A vacuum yoke has one long upright, a 60 mm square tube of S355 with 6 mm walls and 12 mm corners that runs through the centre without a break. I'd like the piece that surrounds it there and gives the other members something to join to.

Measured from the yoke's centre: two 12 mm hinge plates lie across the upright, from 30 to 42 mm above and below. Between them a 60 mm square socket meets your part on the left and another on the right. All of these fit round whatever outside you choose.

Up to 6,000 N m of bending passes from the upright into the hinge plates. We don't want welds across the upright where the plates load it. The yoke is plated and works in the rain. Sixty yokes a year.

The bending moment in the upright is greatest at the hinge plates, so the plates join a sleeve and the sleeve joins the upright only at its own ends, away from them.

A length of 70 × 70 × 4 mm square tube does this. Its inside is 62 mm, so the 60 mm upright slides through, lies against one wall and is welded all round at both ends. The upright's rounder corners leave gaps of 4 to 5.5 mm there, so these are filled with weld first, before the run that goes all round. An open corner would let plating acid in. At 130 mm long it reaches 65 mm from the centre, 23 mm past the hinge plates, which separates the two sets of welds.

In the middle, upright and sleeve work together. For a 60 × 6 mm upright the joint modulus is about 36,600 mm³, so 6,000 N m gives 164 MPa in S355 if they bend as one. They are joined only at the sleeve's ends, so the sleeve may take more than its share: all of it, on the sleeve's own 20,600 mm³, would be 291 MPa.

The tightest spot is just past the sleeve's ends, where the upright is alone and has a weld across it. Its modulus of about 18,700 mm³ gives up to 321 MPa, against a yield of 355 MPa. That holds, but with only 10% in hand: the upright yields at about 6,600 N m.

Stock tube needs only two saw cuts, with no bending or boring.

The part in build123d (millimetres):

```python
"""Hub sleeve. The tube inside lies against one wall, and is welded all round at the sleeve's ends.

z runs up the upright from the yoke's centre. x and y start from the sleeve's own axis, 1 mm forward of the upright's.
"""

from build123d import *

TUBE_WALL = 4
TUBE_R = 8
SPINE_SLEEVE = 70
HUB_LONG = 130


def square_tube(size, wall=TUBE_WALL, radius=TUBE_R):
    with BuildSketch() as section:
        RectangleRounded(size, size, radius)
        RectangleRounded(size - 2 * wall, size - 2 * wall, radius - wall, mode=Mode.SUBTRACT)
    return section.sketch


size = SPINE_SLEEVE
length = HUB_LONG

section = square_tube(size)
with BuildPart() as sleeve:
    extrude(section, amount=length / 2, both=True)

result = sleeve.part
```
